The plastic deck on top of a driverless truck has a sloping front brow. One M6 screw in the middle of the brow holds it down, and this part is what the screw goes into.

Requirements, with heights from the steel shelf below and distances from the back of the body:

- The brow leans back 38° from upright, and the screw goes in square to it.
- At the screw, the brow's inner face is 97 mm above the shelf and 295 mm from the back.
- The shelf ends at 321 mm. A post stands behind, with its front at 202 mm.
- The screw is driven from outside, with no access behind.
- A hand may press on the brow at the screw with 200 N.
- One per truck, 200 a year, indoors.

The seat has to face a slope almost 100 mm above the only steel available. One strip, laser-cut from 4.76 mm S235 and bent once, gets there: it rises from the shelf, then leans back 38° to lie parallel to the brow.

The foot's front is at 310 mm, which leaves 11 mm of shelf ahead of it for a weld. The sloping end is 0.5 mm clear of the brow until the screw draws the plastic down. It is tapped M6, since no nut can be held there.

The strip is 28 mm wide. A 200 N push square to the brow bends the foot with about 17 N m. Over 28 x 4.76²/6 = 106 mm³ that is 160 MPa, below the steel's 235. The inside bend radius is 6 mm.

The model, in CadQuery:

```python
"""Deck lug. Stands on the shelf and leans back under the deck's brow.

x runs forward from the back of the body; z is the height above the floor, so the shelf's top is at 1267.
"""

import cadquery as cq

T5 = 4.76
SHELF_TOP = 1267
BAND = (325, 218, 86)
DECK_WALL = 3
DECK_ROWS = ((1280, 0), (1334, 3), (1400, 54))  # height, and how far the deck has drawn in
BROW_Z = 1366

BROW_LEAN = (DECK_ROWS[2][1] - DECK_ROWS[1][1]) / (DECK_ROWS[2][0] - DECK_ROWS[1][0])
BROW = cq.Vector(BAND[0] - DECK_ROWS[1][1] - BROW_LEAN * (BROW_Z - DECK_ROWS[1][0]), 0, BROW_Z)  # the screw in the middle of the sloping front

normal = cq.Vector(1, 0, BROW_LEAN).normalized()
slope = cq.Vector(-BROW_LEAN, 0, 1).normalized()
seat = BROW - normal * (DECK_WALL + 0.5)
knee, tip = seat - slope * 26, seat + slope * 10

# the back of the bent sheet
inner_knee = knee - (normal + cq.Vector(1, 0, 0)) * (T5 / (1 + normal.x))
inner_tip = tip - normal * T5

lug = (
    cq.Workplane("XZ")
    .polyline([
        (knee.x, SHELF_TOP),
        (knee.x, knee.z),
        (tip.x, tip.z),
        (inner_tip.x, inner_tip.z),
        (inner_knee.x, inner_knee.z),
        (inner_knee.x, SHELF_TOP),
    ])
    .close()
    .extrude(14, both=True)
    .edges(cq.selectors.NearestToPointSelector(knee.toTuple()))
    .fillet(6 + T5)
    .edges(cq.selectors.NearestToPointSelector(inner_knee.toTuple()))
    .fillet(6)
    .copyWorkplane(cq.Workplane(cq.Plane(origin=seat, xDir=(0, 1, 0), normal=normal)))
    .hole(6, T5 + 1)
)

result = lug
```
